Dry toppings fall from three tubes in an ice cream kiosk and must all end up in one outlet tube of 20 mm bore above the cup. Taking the centre of that tube's top end as the datum, the feeding tubes end 236 mm above it, at 85 and 37 mm to the left and 11 mm to the right, and 8 mm behind; between them lies a sheet floor whose top is 192 mm up, with an opening 130 mm wide and 48 mm deep, its middle 37 mm to the left, from which the part hangs. The feeding tubes come in level from behind, are 28 mm across outside and lift out with their bins. Sticky crumbs must slide down by themselves, staff lift the part out to wash it, and 300 are made a year.

The far tube is 85 mm to one side, so the slope of that wall decides whether crumbs slide or stay. Over the full height the left wall runs in by 92 mm in 193 mm, which makes it 64° steep, and every other wall is steeper.

The body tapers from the oblong opening, with 0.4 mm of room at front and back, 0.5 mm at the right and 1.2 mm at the left, to a tip 18.6 mm across outside and 15 mm inside. The tip ends 1 mm above the 20 mm outlet tube, so crumbs drop into a wider bore and meet no ledge. A rim 4 mm wide rests on the floor round the opening. Gravity holds it. The feeding tubes reach 20 mm over its back edge, only 28 mm above the rim, so the bins come out first, and then a hand lifts it out.

I mould it in polypropylene with walls of 1.8 mm, measured level, which is 1.6 mm square through the sloping left one. Folded sheet would have seams just where sugar gathers. 300 a year is few for a mould, but the shape tapers all the way and needs no slides, so a plain two-part tool does it.

The model, in CadQuery:

```python
"""Funnel. x runs to the right, y to the back and z up; the brief's datum lies at x -101, y 292, z 794."""

import math
import cadquery as cq


def about(middle, width):
    return middle - width / 2, middle + width / 2


def polar(radius, angle):
    return radius * math.cos(math.radians(angle)), radius * math.sin(math.radians(angle))


def oblong(u, v, r, z):
    """A sketch of a rectangle between limits, with corner radius r, at height z."""
    sketch = cq.Sketch().rect(u[1] - u[0], v[1] - v[0]).vertices().fillet(r).reset()
    return sketch.moved(cq.Location(cq.Vector(sum(u) / 2, sum(v) / 2, z)))


PANEL = 1.2
SWING_Y = 200
ARM_LONG = 130
STATION_TURN = 135
CUP_LINE_Y = round(SWING_Y - polar(ARM_LONG, STATION_TURN)[0])
FASCIA_Z = (740, 932)
CONTROL_Z = (FASCIA_Z[1], 1120)
BIN_X = (-186, -138, -90)
TOPPING_Z = (985, CONTROL_Z[1])
OUTLET_AT = (-101, CUP_LINE_Y)
OUTLET_D = 22
FUNNEL_MOUTH, FUNNEL_Z, FUNNEL_WALL = (about(BIN_X[1], 130), about(CUP_LINE_Y, 48)), (795, TOPPING_Z[0] + PANEL), 1.8


def funnel_body(inset):
    """The funnel's outside, or with an inset its room."""
    (x0, x1), (y0, y1) = FUNNEL_MOUTH
    gap, tip = 0.3 + inset, OUTLET_D - 3.4 - 2 * inset
    return (
        cq.Workplane("XY")
        .placeSketch(
            oblong(about(OUTLET_AT[0], tip), about(OUTLET_AT[1], tip), tip / 2 - 0.5, FUNNEL_Z[0]),
            oblong((x0 + gap, x1 - gap), (y0 + gap, y1 - gap), 12 - gap, FUNNEL_Z[1] + FUNNEL_WALL),
        )
        .loft(ruled=True)
    )


(x0, x1), (y0, y1) = FUNNEL_MOUTH
flange = (
    cq.Workplane("XY", origin=((x0 + x1) / 2, (y0 + y1) / 2, FUNNEL_Z[1]))
    .rect(x1 - x0 + 8, y1 - y0 + 8)
    .extrude(FUNNEL_WALL)
    .edges("|Z")
    .fillet(16)
)

result = funnel_body(0).union(flange).cut(funnel_body(FUNNEL_WALL))
```
